We need 40,000 track belts a year for a 1:87 bulldozer model that collectors push across a shelf; the belt must turn the wheels with less than the 0.6 N or so of grip that each side has. It runs round three wheels in one plane, with centres at (0, 0), (46.8, 0) and (12, 10.8) mm. The first two are idlers with treads of 5.95 mm radius and a centre rib 2.2 mm wide that reaches 6.75 mm; the third is a sprocket with 25 teeth, 2 mm wide, with tips at 6.75 mm and roots at 5.65 mm. Along the bottom run the frame comes down to 5.3 mm below the idlers' axes, and to 6.1 mm where it is more than 2.6 mm outboard of the belt's middle; above the sprocket there is room to a radius of 9.3 mm. Between the ripper's cylinders and the push arm the belt may be 10 mm wide. It should look like a steel crawler track.

The belt has to look like linked steel and bend like a chain. One moulding in soft elastomer replaces dozens of links, and it can be stretched over the wheels.

It is 9 mm wide with 41 shoes. On the sprocket one shoe spans about 28°, close to two tooth pitches, so a 0.7 mm bush drops into every second gap. Two link rows, 2.5 mm apart, straddle the idler ribs and the teeth, and keep the belt in line.

Gaps 0.9 mm long are cut from the inside through links and shoes, and leave hinges 0.45 mm thick. Only these bend: 9 x 0.45³ / 12 = 0.07 mm⁴.

The links' inner edges are moulded at a radius of 5.4 mm. On 5.95 mm treads this stretches the belt by about 2%, which gives the tension. It is moulded in its triangular running shape, over a core from which it is peeled. Cleats and hinges run across the belt, along the mould's pull.

The part in CadQuery (millimetres):

```python
"""Belt. Here z = 0 lies 7.7 mm below the idlers' axes, from which the brief measures."""

from math import atan2, cos, degrees, dist, pi, radians, sin
import cadquery as cq

BELT_W = 9
SHOES = 41
IDLER_R, LINK_H, SHOE_T, CLEAT_H, BUSH_D = 5.4, 1.2, 0.65, 0.45, 0.7
HINGE_T, HINGE_L = 0.45, 0.9  # the film hinge between each two links
AXLE_Z = IDLER_R + LINK_H + SHOE_T + CLEAT_H
IDLERS, SPROCKET, TEETH = [(0, AXLE_Z), (46.8, AXLE_Z)], (12, 18.5), 25
SIDES = (-1, 1)


def swung(point, angle, about=(0, 0)):
    """A point (x, z) turned about another; a positive angle lifts what lies ahead."""
    x, z, a = point[0] - about[0], point[1] - about[1], radians(angle)
    return about[0] + x * cos(a) - z * sin(a), about[1] + x * sin(a) + z * cos(a)


def track_loop(r, y=0):
    return cq.Workplane("XZ", origin=(0, y, 0)).polyline([*IDLERS, SPROCKET]).close().offset2D(r)


def normal_angle(start, end):
    """The angle of the outward normal on the run from one wheel to the next."""
    return degrees(atan2(end[1] - start[1], end[0] - start[0])) - 90


outer, half = IDLER_R + LINK_H + SHOE_T, BELT_W / 2
# Each feature has x along the belt and z outward; a shoe has a cleat at one end and a lip at the other.
cleat, lip = (
    cq.Workplane("XZ")
    .polyline([(root, -0.3), (top, high), (-top, high), (-root, -0.3)])
    .close()
    .extrude(half, both=True)
    for root, top, high in ((0.4, 0.25, CLEAT_H), (0.2, 0.1, 0.15))
)
gap = (
    cq.Workplane("XY", origin=(0, 0, -2.2))
    .box(HINGE_L, BELT_W + 2, 2.2 - HINGE_T, centered=(True, True, False))
    .edges("|Y and >Z")
    .fillet(0.15)
)
# shoe bolts
link = cq.Workplane("XY", origin=(0.2, 0, -0.3)).rarray(0.8, 3.4, 2, 2).circle(0.25).extrude(0.45)
for s in SIDES:  # link pin
    link = link.union(cq.Workplane("XZ", origin=(0, s * 2, -SHOE_T - 0.55)).circle(0.45).extrude(-s * 0.4))
link = link.union(cq.Workplane("XZ", origin=(0, 0, -SHOE_T)).circle(BUSH_D / 2).extrude(1.5, both=True))  # bush

wheels = [SPROCKET, *IDLERS]
loop_length = sum(dist(wheels[i - 1], wheels[i]) for i in range(3)) + 2 * pi * outer
# Lengths along the belt run from where it meets the sprocket
meshed = outer * radians(6.5 * 360 / TEETH - normal_angle(IDLERS[1], SPROCKET))


def place(length):
    """The location on the outside of the belt at a length along it."""
    for i, wheel in enumerate(wheels):
        ahead = wheels[(i + 1) % 3]
        start = normal_angle(wheels[i - 1], wheel)
        arc = outer * radians((normal_angle(wheel, ahead) - start) % 360)
        run = dist(wheel, ahead)
        if length <= arc + run:
            break
        length -= arc + run
    angle = start + degrees(min(length, arc) / outer)
    x, z = swung((wheel[0] + outer, wheel[1] + max(length - arc, 0)), angle, wheel)
    a = radians(angle)
    return cq.Plane(origin=(x, 0, z), xDir=(-sin(a), 0, cos(a)), normal=(cos(a), 0, sin(a))).location


def each_shoe(feature, share):
    places = [place((meshed + (k + share) * loop_length / SHOES) % loop_length) for k in range(SHOES)]
    return cq.Workplane().newObject([feature.val().moved(p) for p in places])


# Only the film hinges bend, so the belt is as limp as a chain and runs round, though it is moulded as it lies
belt = track_loop(outer).extrude(half, both=True).cut(track_loop(outer - SHOE_T).extrude(half, both=True))
for y in (-2.15, 1.25):  # the two rows of links straddle the wheels' rims
    row = track_loop(outer - 0.1, y + 0.9).extrude(0.9).cut(track_loop(IDLER_R, y + 0.9).extrude(0.9))
    belt = belt.union(row)
belt = belt.cut(each_shoe(gap, 0.5))
belt = belt.union(each_shoe(link, 0)).union(each_shoe(cleat, -0.27)).union(each_shoe(lip, 0.33))

result = belt
```
